The tow grip of a child's suitcase is a T-shaped handle in two halves, closed round the top of the pole. Design the front half. Datum: middle of the bar, in the plane where the halves meet; x along the bar, z up.

- The back half's bar is 16 mm high. It is straight to x = ±28, then bends down through 33 degrees on a 56 mm radius to round ends. Its socket round the tube is 24 mm wide where the halves meet, and ends at z = -39.
- It has 5 mm spigots, 1.2 mm high, at (±50, -4.6). Two 5 mm bosses at (±4.4, -26) pass through the pole tube and end 5.4 mm in front of the plane. All four take 2.2 × 9.5 mm screws from the front.
- Pole tube: 19 × 11 mm, top at z = -11.
- Button: 38 × 8 mm, in the top of the bar, 6 mm stroke, with tabs to be trapped at its ends. Its spring rests at z = -8.5, round a 3 mm rod.
- The whole grip takes 200 N up or down.
- Children's hands, rain; 30,000 yearly.

For a small hand the bar is a half ellipse in section, 10 mm deep on this side, hollow with a 2 mm wall. ABS gives a stiff, smooth moulding that pulls straight forward.

A socket runs down to z = -39 and holds 28 mm of the tube. Between the tube's end and the spring a shelf remains, with a 3.3 mm hole for the rod. The window for the button is narrower than its tabs, which therefore catch under the wall.

The spigots are 100 mm apart, so any difference in shrinkage would make round seats bind. I make the seats slots of 5.7 × 5.1 mm along the bar. They set the halves level, and the tube centres them.

The screw heads sit in 4.6 mm wells. The outer pair goes through 2.7 mm holes, which leave the screws 0.25 mm each way. The slots leave the spigots 0.35 mm, so the holes set the limit; a difference in shrinkage of 0.2% takes 0.1 mm of it over 50 mm.

The part in FreeCAD (millimetres):

```python
"""Grip front."""

import FreeCAD as App
import Part
from FreeCAD import Vector
import math

SIDES = (1, -1)
ARM_CLEAR = 2.7
TUBE_CLEAR = 2.5
INNER = (19, 11, 1)
INNER_TOP = 698.5
ROD_D = 3
GRIP_Z, GRIP_R, GRIP_DEEP, GRIP_WALL = 709.5, 8, 10, 2
GRIP_STRAIGHT, GRIP_BEND_R, GRIP_DROOP = 28, 56, 33
SOCKET_W, SOCKET_D, SOCKET_END = 24, 17.6, -39
BUTTON = (38, 8)
SHELF = INNER_TOP - GRIP_Z + 2.5  # the spring's seat
ARM_SCREWS = [(s * 50, -4.6) for s in SIDES]
TUBE_SCREWS = [(s * 4.4, -26) for s in SIDES]
ARM_SEAT, TUBE_SEAT, GRIP_BOSS, SPIGOT = 3, 6.8, 5, 1.2
ARM_BOSS, ARM_SLOT = 7.8, (GRIP_BOSS + 0.7, GRIP_BOSS + 0.1)  # round a spigot's seat; the seat's length and width


def post(x, z, y0, y1, d, draft=0.6):
    """A round boss or hole along y: d across at y0, and wider by its draft at y1."""
    length, start, way = abs(y1 - y0), Vector(x, y0, z), Vector(0, y1 - y0, 0)
    if not draft:
        return Part.makeCylinder(d / 2, length, start, way)
    return Part.makeCone(d / 2, d / 2 + length * math.tan(math.radians(draft)), length, start, way)


def block(x0, x1, z0, z1, y0, y1, draft=0.6):
    """A rib or pocket along y: the rectangle holds at y0, and grows by its draft toward y1."""
    grow = abs(y1 - y0) * math.tan(math.radians(draft))
    ends = [
        Part.makePolygon(
            [Vector(x0 - g, y, z0 - g), Vector(x1 + g, y, z0 - g),
             Vector(x1 + g, y, z1 + g), Vector(x0 - g, y, z1 + g),
             Vector(x0 - g, y, z0 - g)]
        )
        for y, g in ((y0, 0), (y1, grow))
    ]
    return Part.makeLoft(ends, True, True)


def round_sides(shape, y, radius):
    """Fillet the two upright edges of a block's face at y."""
    edges = [e for e in shape.Edges
             if abs(e.CenterOfMass.y - y) < 1e-4 and abs(e.CenterOfMass.x) > 1]
    return shape.makeFillet(radius, edges)


def grip_bar(inset):
    deep, r = GRIP_DEEP - inset, GRIP_R - inset
    x, along_y = GRIP_STRAIGHT, Vector(0, 1, 0)
    bend_centre = Vector(x, 0, -GRIP_BEND_R)
    ellipse = Part.Ellipse(Vector(x, -deep, 0), Vector(x, 0, r), Vector(x, 0, 0))
    section = Part.Face(Part.Wire([ellipse.toShape()]))
    straight = section.extrude(Vector(-2 * x, 0, 0))
    bend = section.revolve(bend_centre, along_y, GRIP_DROOP)
    upper = Part.Face(Part.Wire([
        ellipse.toShape(0, math.pi),
        Part.makeLine(Vector(x, deep, 0), Vector(x, -deep, 0)),
    ]))
    cap = upper.revolve(Vector(x, 0, 0), along_y, 180).rotated(bend_centre, along_y, GRIP_DROOP)
    arm = bend.fuse(cap)
    return straight.fuse(arm).fuse(arm.mirror(Vector(0, 0, 0), Vector(1, 0, 0)))


def button_window(way):
    return block(-BUTTON[0] / 2 - 0.3, BUTTON[0] / 2 + 0.3, 2, GRIP_R + 1, 0, way * (BUTTON[1] / 2 + 0.25), -1)


def tube_pocket(way):
    w = INNER[0] / 2 + 0.1
    deep = way * INNER[1] / 2
    return round_sides(block(-w, w, SOCKET_END - 1, INNER_TOP - GRIP_Z + 0.1, 0, deep, -0.6), deep, 2)


def grip_half(way, bosses):
    """The half toward way in y, with its bosses standing in the hollow."""
    deep = way * SOCKET_D / 2
    socket = round_sides(block(-SOCKET_W / 2, SOCKET_W / 2, SOCKET_END, 0, 0, deep, -1), deep, 3)
    side = Part.makeBox(200, 20, 60, Vector(-100, way * 10 - 10, -30))
    half = socket.fuse(grip_bar(0).common(side)).removeSplitter()
    # the seam where the socket runs into the underside of the bar
    seam = [e for e in half.Edges
            if abs(e.CenterOfMass.x) < SOCKET_W / 2 + 1
            and abs(e.CenterOfMass.y) > 0.5
            and -GRIP_R - 1 < e.CenterOfMass.z < -3]
    half = half.makeFillet(2.5, seam)
    hollow = grip_bar(GRIP_WALL)
    for boss in bosses:
        hollow = hollow.cut(boss)
    rod_hole = Part.makeCylinder(ROD_D / 2 + 0.15, 4, Vector(0, 0, SHELF - 3.5))
    return (
        half.cut(hollow)
        .cut(tube_pocket(way))
        .cut(block(-9, 9, SHELF, -3, 0, way * 4.5, -0.6))
        .cut(rod_hole)
        .cut(button_window(way))
    )


def spigot_seats():
    """Slotted along the bar: the spigots set the halves level, and the tube centres them."""
    length, width = ARM_SLOT
    r, h = width / 2, (length - width) / 2
    seats = []
    for x, z in ARM_SCREWS:
        a, b = Vector(x - h, 0, z + r), Vector(x + h, 0, z + r)
        c, d = Vector(x + h, 0, z - r), Vector(x - h, 0, z - r)
        outline = Part.Wire([
            Part.makeLine(a, b),
            Part.Arc(b, Vector(x + h + r, 0, z), c).toShape(),
            Part.makeLine(c, d),
            Part.Arc(d, Vector(x - h - r, 0, z), a).toShape(),
        ])
        seats.append(Part.Face(outline).extrude(Vector(0, SPIGOT + 0.2, 0)))
    return seats


grip = grip_half(1, [post(x, z, 0, GRIP_DEEP, ARM_BOSS) for x, z in ARM_SCREWS])
for spots, seat, clear in ((ARM_SCREWS, ARM_SEAT, ARM_CLEAR), (TUBE_SCREWS, TUBE_SEAT, TUBE_CLEAR)):
    for x, z in spots:
        grip = grip.cut(post(x, z, 0, seat, clear, 0))
        grip = grip.cut(post(x, z, seat, GRIP_DEEP + 1, 4.6, 1))
for spigot_seat in spigot_seats():
    grip = grip.cut(spigot_seat)

result = grip.removeSplitter()
Part.show(result)
```
